- Top surface of a laboratory bench that carries heavy instruments.
- The finished surface must be 900 mm above the floor, level with existing benches. The frame's top is at 888 mm.
- The frame is 800 mm deep; benches stand side by side every 960 mm.
- Support: beams 30 mm wide along front and rear, centred 21 mm from each edge, and three bearers 30 mm wide from front to rear, centred at -430, 0 and 430 mm from the bench's middle.
- Held from below: 4.8 mm tapping screws come up through both beams, 240 mm either side of the middle, and reach 8 mm above them.
- Load: 120 kg on any metre; the heaviest instrument weighs 90 kg and stands on four feet, so 221 N a foot.
- Buffer is spilled on it, and it is wiped with 70% ethanol.
- Yearly need: 80.

Frame at 888 mm and surface at 900 mm leave 12 mm. Compact phenolic laminate is stiff enough at that thickness and stands buffer and ethanol right through, so cut edges need no sealing. It is routed to 959 x 800 mm, which leaves a 1 mm seam to the next bench, with 3 mm corner radii.

The worst place for a foot is midway between two bearers, over a clear span of 400 mm: 221 x 400 / 4 = 22,100 N mm. If only a strip 100 mm wide carried it, the stress would be 22,100 / (100 x 12² / 6) = 9 MPa, far below what the laminate bears.

The four screw pilots are 3.8 mm wide and 10 mm deep, drilled from below. They take the 8 mm of screw and leave 2 mm of laminate above, so no hole opens into the surface where liquid could enter.

The part in OpenSCAD (millimetres):

```openscad
// Worktop.

$fn = 96;

PITCH = 960;
DEPTH = 800;
WIDTH = PITCH - 1;  // leaves a seam between neighbours
BAR = 30;
PLATE = 6;
TOP_T = 12;
LEG_Y = PLATE + BAR / 2;
TOP_SCREW_X = 240;
SIDES = [-1, 1];
CORNER_R = 3;
PILOT_D = 3.8;
PILOT_DEPTH = 10;
eps = 0.01;

// A blind hole up from z = 0; depth reaches to the drill's point.
module drill(d, depth) {
    r = d / 2;
    rotate_extrude()
        polygon([[0, -eps], [r, -eps], [r, depth - 0.6 * r], [0, depth]]);
}

difference() {
    linear_extrude(TOP_T)
        offset(r = CORNER_R) offset(delta = -CORNER_R)
            translate([-WIDTH / 2, 0]) square([WIDTH, DEPTH]);

    for (i = SIDES, j = SIDES)
        translate([i * TOP_SCREW_X, DEPTH / 2 + j * (DEPTH / 2 - LEG_Y), 0])
            drill(PILOT_D, PILOT_DEPTH);
}
```
